Each of a chemical pump's four check valves has a loose 22.2 mm ball that strikes its stop 306 times a minute, in acids and slurries at up to 100 °C where metal is forbidden. The part that guides the ball and limits its lift to 5.5 mm stands on the valve seat, whose top face is the datum: the seated ball's centre is 6 mm above it, a bore or rim of 30.5 mm locates the foot, and the next part is 33 mm up, either closed or with an opening of 16 to 18 mm. Up to 55 L/min must get past the lifted ball, both upward and out to the sides, and the yearly need is 2,000.

The cage must hold a ball to 5.5 mm of lift without choking the flow. I turn it from PTFE, which the acids do not attack, and then mill the slots.

At 30.3 mm across it slips into its 30.5 mm location, and at 33 mm long it fills the space up to the next part. A 23 mm bore guides the ball with 0.4 mm all round. At 18 mm above the seat the bore narrows to 18 mm, and that edge catches the ball after its 5.5 mm.

Two crossed slots, 10 mm wide and 26 mm high, leave four legs. The slots reach 8 mm past the stop, so liquid comes back in above the stop through 4 x 10 x 8 = 320 mm², more than the throat's 254 mm². An uncut ring, 7 mm high, ties the legs together at the top.

Between foot and top the outside is turned down to 26.5 mm, so liquid can also run round the legs.

The part in OpenSCAD (millimetres):

```openscad
// Cage.

$fn = 96;

M32 = [32, 1.5];
LOWER_BORE = M32[0] - M32[1];
SLIP = 0.2;
SEAT_H = 6;
SEAT_BORE = 16;
SEAT_CONE = 1.5;
BALL_D = 22.225;
LIFT = 5.5;
CAGE_H = 33;
CAGE_BORE = 23;
CAGE_THROAT = 18;
CAGE_WAIST = 26.5;
CAGE_FOOT = 3;
GATE_W = 10;
GATE_H = 26;
BALL_Z = SEAT_H + BALL_D / 2 / cos(50) - (SEAT_BORE / 2 + SEAT_CONE) * tan(50);
eps = 0.01;

// A round piece about Z from the corners [diameter, z] of its section.
module turned(corners) {
    rotate_extrude()
        polygon([for (c = corners) [c[0] / 2, c[1]]]);
}

d = LOWER_BORE - SLIP;
ledge = BALL_Z - SEAT_H + LIFT + sqrt(pow(BALL_D, 2) - pow(CAGE_THROAT, 2)) / 2;

difference() {
    turned([
        [CAGE_BORE, 0], [d, 0], [d, CAGE_FOOT], [CAGE_WAIST, CAGE_FOOT],
        [CAGE_WAIST, GATE_H + 1], [d, GATE_H + 1], [d, CAGE_H],
        [CAGE_THROAT, CAGE_H], [CAGE_THROAT, ledge], [CAGE_BORE, ledge]
    ]);
    // the liquid passes the lifted ball between four legs
    for (a = [0, 90])
        rotate([0, 0, a])
            translate([-d, -GATE_W / 2, -eps])
                cube([2 * d, GATE_W, GATE_H + eps]);
}
```
